A hinged clamp holds a welding torch, and has to open without any loose parts. This piece pivots in the lower jaw on a 3 mm pin, stands up through a slot in the upper jaw and is drawn tight by an M8 hand nut, 16 mm long; slackened, it swings outwards by 90 degrees. The slots are 8.3 mm wide. In the lower jaw the floor is 6 mm below the pin's axis and the inner end wall 5.5 mm behind it, with 3.3 mm corner radii. The nut seats 20 mm above the pin on an empty clamp and higher with a torch in, and must back off by 10 mm while staying on. A strong hand puts about 900 N on it. Spatter and heat are normal; 400 a year.

The slot leaves room for an 8 mm rod, so the part is a length of free-cutting steel bar, turned, threaded M8 and cross-drilled 3.1 mm for the pin. An eye bolt's head would be wider than the slot.

Below the pin's axis the tail is only 4 mm long, because it swings inside the lower jaw. A square corner there would pass 5.7 mm from the pin, and the wall is at 5.5. The 1 mm chamfer brings it down to 5.0, so the stud turns freely. The hole leaves about 25 mm² of steel: 900 / 25 = 36 MPa.

The other end reaches 56 mm above the pin. A nut backed off to 30 mm ends at 46, with thread to spare for a thick torch. The thread starts 14 mm above the pin, below the lowest seat at 20, so the nut never runs out of thread before it clamps. Zinc plating keeps rust off.

The model, in CadQuery:

```python
"""Swing stud."""

import cadquery as cq

SPRING_PIN = 3
STUD_L = 56
STUD_TAIL = 4


def swing_stud_blank():
    return (
        cq.Workplane("XY", origin=(0, 0, -STUD_TAIL))
        .circle(8 / 2)
        .extrude(STUD_TAIL + STUD_L)
        .faces("<Z or >Z")
        .edges()
        .chamfer(1)
    )


pin_hole = cq.Workplane("YZ").circle((SPRING_PIN + 0.1) / 2).extrude(8, both=True)

result = swing_stud_blank().cut(pin_hole)
```
